We have the back and sides of a control cabinet in one folded piece of 1.5 mm stainless: 406 mm wide and 203 deep outside. It lacks a bottom.

Measure up from the bottom's outer face and forward from the cabinet's back. The door carries a foam gasket, 14 mm wide and 10 thick. Along the bottom its middle is 21 mm up, and the door's inner face lies 222.5 mm forward. The gasket should be squeezed by about 30%. At both sides the shell already has a gutter 22 mm wide, whose lip meets the gasket in the same way; yours must join up with them.

Inside, the bottom carries the bracket of the door's stay and four bridges for cable ties, all welded on. The cabinet is wiped wet and must reach IP54. 60 a year.

Water that gets behind the door's edge must find a channel before it finds the gasket. So the front edge isn't just a flange: it folds up by 20.5 mm, then forward by 12.5, and completes the gutter that the sides begin.

The forward lip ends 215.5 mm from the back. That leaves 7 mm to the door for a 10 mm gasket, a squeeze of 30%. Its 1.5 mm edge presses on the gasket's middle.

The floor fits between back and sides with 0.1 mm of play and butts on them, so that one weld round it shuts the corners. The gutter is 369 mm long, and its lip is cut back to 362, so it ends between those of the sides.

No screw goes through it, hence there is none to seal. But its bend reliefs leave two openings in each front corner: 1.6 by 2 mm in the floor, and 3.6 by 2 mm under the lip's end, where the water from the side gutter runs past. The weld must fill both with filler rod; left open, they let water in and the cabinet misses IP54. The sheet is 1.5 mm 304 like the shell, laser cut, folded, and brushed where edges stay open.

The model, in build123d:

```python
"""Cabinet bottom."""

from build123d import *

SIDES = (-1, 1)
SEAM = 0.1
RELIEF = 0.5  # how far a relief reaches past a bend
CAB_W = 406
CAB_D = 203
CAB_T = 1.5
CAB_FLANGE = 22
CAB_LIP = 12.5
GUTTER_X = CAB_W / 2 - CAB_FLANGE + 2 * CAB_T + RELIEF
Z = Vector(0, 0, 1)
CUT = Mode.SUBTRACT


def outline(corners):
    """A face through corners (u, v), or (u, v, radius) where they are rounded."""
    with BuildSketch() as face:
        Polygon(*[corner[:2] for corner in corners], align=None)
        for u, v, *radius in corners:
            if radius:
                fillet(face.vertices().sort_by_distance((u, v, 0))[0], radius[0])
    return face.sketch


def oblong(u0, u1, v0, v1, *radius):
    return outline([(u0, v0, *radius), (u1, v0, *radius), (u1, v1, *radius), (u0, v1, *radius)])


def folded(line, t):
    """The section of sheet that lies on the left of line, bent to an inside radius of one thickness."""
    points = [Vector(*point) for point in line]
    normals = [Z.cross(b - a).normalized() for a, b in zip(points, points[1:])]
    near, far = [], []
    for point, before, after in zip(points, normals[:1] + normals, normals + normals[-1:]):
        across = point + (before + after) * (t / (1 + before.dot(after)))
        turn = before.cross(after).Z
        radii = ((), ()) if abs(turn) < 1e-6 else ((2 * t,), (t,)) if turn > 0 else ((t,), (2 * t,))
        near.append((point.X, point.Y, *radii[0]))
        far.append((across.X, across.Y, *radii[1]))
    return outline(near + far[::-1])


def block(x0, x1, y0, y1, z0, z1, mode=Mode.ADD):
    with Locations(((x0 + x1) / 2, (y0 + y1) / 2, (z0 + z1) / 2)):
        Box(abs(x1 - x0), abs(y1 - y0), abs(z1 - z0), mode=mode)


def cabinet_end():
    """Drawn upside down: the outer face is on z = 0 and the cabinet's inside toward -z; its back is at y = 0 and its front toward -y.
    It butts on the shell all round, so that the welds shut the corners."""
    w, drop = CAB_W / 2 - CAB_T - SEAM, CAB_T - CAB_FLANGE
    extrude(oblong(-w, w, CAB_T + SEAM - CAB_D, -CAB_T - SEAM, CAB_T), -CAB_T)
    block(-GUTTER_X - CAB_T, GUTTER_X + CAB_T, -CAB_D, 2 * CAB_T + RELIEF - CAB_D, -CAB_T, 0, CUT)
    extrude(Plane.YZ * folded([(-CAB_D / 2, 0), (-CAB_D, 0), (-CAB_D, drop), (-CAB_D - CAB_LIP, drop)], CAB_T), GUTTER_X - SEAM, both=True)
    for side in SIDES:  # the lip ends between those of the shell
        block(side * (CAB_W / 2 - CAB_FLANGE - SEAM), side * GUTTER_X, -CAB_D - 2 * CAB_LIP, -CAB_D / 2, -2 * CAB_FLANGE, drop + CAB_T + RELIEF, CUT)


with BuildPart() as part:
    cabinet_end()

result = part.part
```
